A test rover's camera looks out through a barrel on the tub's front wall. Inside, a piece is needed to carry the camera's board and stiffen that wall.

Requirements, measured from the wall's inner face:

- The wall is 1.5 mm sheet with a 24.3 mm hole and four 2.9 mm holes on a 28 mm square.
- The barrel's 24 mm spigot comes 1.5 mm through the wall. Its flange outside has M2.5 threads on the same square.
- The camera's board is 36 mm square, with holes on that square. Only the areas round its holes may be touched.
- The lens reaches 24 mm forward of the board. A window's inner face is 21 mm forward of the datum, and the lens must not touch it, yet should sit close to it for a clear view.
- A knock of 150 N on the barrel pushes the wall inward.
- Five a year, indoors.

The lens and window set the height. The board must stand more than 24 - 21 = 3 mm behind the wall; I take 4 mm, which leaves 1 mm in front of the lens.

The piece is milled from 6061-T6 as a 38 mm square plate with four bosses. The plate is 1.5 mm thick, which doubles the metal round the wall's hole, and lies flush with the end of the barrel's spigot. Its 24.3 mm bore clears that spigot. How far the wall gives under 150 N is to be tested.

The bosses are 5 mm across and rise to the full 4 mm, so the board's parts have 2.5 mm of air over the plate. Their 2.9 mm holes let one set of M2.5 screws clamp board, bracket and wall to the barrel. Milling plate and bosses in one piece keeps the four seats level, and so the lens square to the wall.

CAD program (OpenSCAD, mm):

```openscad
// Camera bracket. Stiffens the front wall, and carries the camera's board clear of it on four bosses. z = 0 bears on the wall.

$fn = 96;

CLEAR_2_5 = 2.9;
POCKET_R = 3;
BARREL_HOLE = 24.3;
CAMERA_HOLES = 28;
// the camera's board touches only the four bosses
BRACKET_W = 38;
BRACKET_T = 4;
BRACKET_WEB = 1.5;
BRACKET_BOSS = 5;
CAMERA_SCREWS = [for (s = [-1, 1], t = [-1, 1]) [s * CAMERA_HOLES / 2, t * CAMERA_HOLES / 2]];
eps = 0.01;

module rounded_square(w, r) {
    offset(r = r)
        square(w - 2 * r, center = true);
}

module hole(d) {
    translate([0, 0, -eps])
        cylinder(d = d, h = BRACKET_T + 2 * eps);
}

module bracket() {
    difference() {
        union() {
            linear_extrude(BRACKET_WEB)
                rounded_square(BRACKET_W, POCKET_R);
            for (p = CAMERA_SCREWS)
                translate(p)
                    cylinder(d = BRACKET_BOSS, h = BRACKET_T);
        }
        hole(BARREL_HOLE);
        for (p = CAMERA_SCREWS)
            translate(p)
                hole(CLEAR_2_5);
    }
}

bracket();
```
